On a reducer that tilts a landing pad, an arm must drive a push rod 100 mm from the axis and end its own swing against two buffers. The output face has a 20 mm pilot and eight M8 threads on a 42 mm circle, the first at 22.5° from the arm. Peak torque is 157 N m. The rod turns on a 12 mm pin; its ball, 26 mm wide, is centred 32.5 mm in front of the output face. The rod leans up to 12° toward the arm, and its 18 mm nut starts 26.5 mm above the pin; above the nut, from 32.5 mm, follows a link of 19.05 mm hexagon bar.

The buffers stand 10 to 35 mm behind the output face at 78 mm radius. At 39.5° either way, a buffer's face lies parallel to a line 25° above the arm, 10 mm beside it, and can push back with 4.5 kN. The space is sealed. Build 80 a year.

The rod lies in front of the output face and the buffers behind it, so the arm needs a projection on each side. I mill it in one piece from 6061-T6; a bolted-on stop would add a joint exactly where the shock comes.

The arm is 12 mm thick. A 20 mm boss, 7.5 mm high, spaces the ball off its face. The striker is 24 × 20 mm and 35 mm long, so it covers nearly the whole 25 mm of the buffer and meets it face on. With 4.5 kN at 22.5 mm from its root, the stress is 4500 × 22.5 / (24 × 20² / 6) = 63 MPa, well below the alloy's yield.

From 27 mm above the arm's middle, the front face is set back by 5 mm to let the leaning rod pass. The 20 mm bore centres the arm on the output, and eight 9 mm holes take its screws.

CAD program (CadQuery, mm):

```python
"""Crank. The rod's boss stands out on one side, and on the other the striker that runs between the buffers.

The origin lies on the reducer's axis in the arm's front face, 12 mm in front of the output face; x runs along the arm, y up, z toward the reducer.
"""

import math
import cadquery as cq

CLEAR = {3: 3.4, 4: 4.5, 5: 5.5, 6: 6.6, 8: 9}
LEAD_IN = 0.5
STRIKER_TURN = 25
STRIKER_R = 78
STRIKER_W = 20
STRIKER_H = 35
CRANK = 100
CRANK_T = 12
CRANK_HUB = 32
CRANK_TIP = 15
CRANK_PIN = 12
CRANK_BOSS = (20, 7.5)
CRANK_RELIEF = (27, 5)  # from so far above its middle the crank's face is set back, where the leaning link passes it
OUTPUT_PCD = 42
OUTPUT_PILOT = 20


def polar(r, degrees):
    return r * math.cos(math.radians(degrees)), r * math.sin(math.radians(degrees))


def bolt_circle(pcd, count, start=45):
    return [polar(pcd / 2, start + 360 * k / count) for k in range(count)]


def turned(points, degrees):
    c, s = polar(1, degrees)
    return [(x * c - y * s, x * s + y * c) for x, y in points]


def tangent(p, r, centre, s):
    angle = math.atan2(p[1] - centre[1], p[0] - centre[0]) + s * math.acos(r / math.dist(p, centre))
    x, y = polar(r, math.degrees(angle))
    return centre[0] + x, centre[1] + y


OUTPUT_SCREWS = bolt_circle(OUTPUT_PCD, 8, 22.5)

inner, outer = STRIKER_R - 12, STRIKER_R + 12
striker = turned([(inner, -STRIKER_W / 2), (outer, -STRIKER_W / 2), (outer, STRIKER_W / 2), (inner, STRIKER_W / 2)], STRIKER_TURN)
lean = math.degrees(math.acos((CRANK_HUB - CRANK_TIP) / CRANK))
hub, tip = polar(CRANK_HUB, -lean), polar(CRANK_TIP, -lean)

# arm, with the output's pilot bore and screw holes, and the striker on its back
part = (
    cq.Workplane("XY")
    .moveTo(*hub)
    .lineTo(CRANK + tip[0], tip[1])
    .threePointArc((CRANK + CRANK_TIP, 0), tangent(striker[2], CRANK_TIP, (CRANK, 0), -1))
    .lineTo(*striker[2])
    .lineTo(*tangent(striker[2], CRANK_HUB, (0, 0), 1))
    .threePointArc((-CRANK_HUB, 0), hub)
    .close()
    .extrude(CRANK_T)
    .faces(">Z")
    .workplane(origin=(0, 0, CRANK_T))
    .cskHole(OUTPUT_PILOT, OUTPUT_PILOT + 2 * LEAD_IN, 90)
    .pushPoints(OUTPUT_SCREWS)
    .hole(CLEAR[8])
    .polyline(striker)
    .close()
    .extrude(STRIKER_H)
)

# relief for the leaning link
part = part.cut(
    cq.Workplane("XY", origin=(0, CRANK_RELIEF[0], 0))
    .box(2 * CRANK, CRANK - CRANK_RELIEF[0], CRANK_RELIEF[1], centered=(True, False, False))
)

# rod's boss and the pin's bore
part = part.union(
    cq.Workplane("XY", origin=(CRANK, 0, 0)).circle(CRANK_BOSS[0] / 2).extrude(-CRANK_BOSS[1])
)
part = part.cut(
    cq.Workplane("XY", origin=(CRANK, 0, -CRANK_BOSS[1])).circle(CRANK_PIN / 2).extrude(CRANK_BOSS[1] + CRANK_T)
)

result = part
```
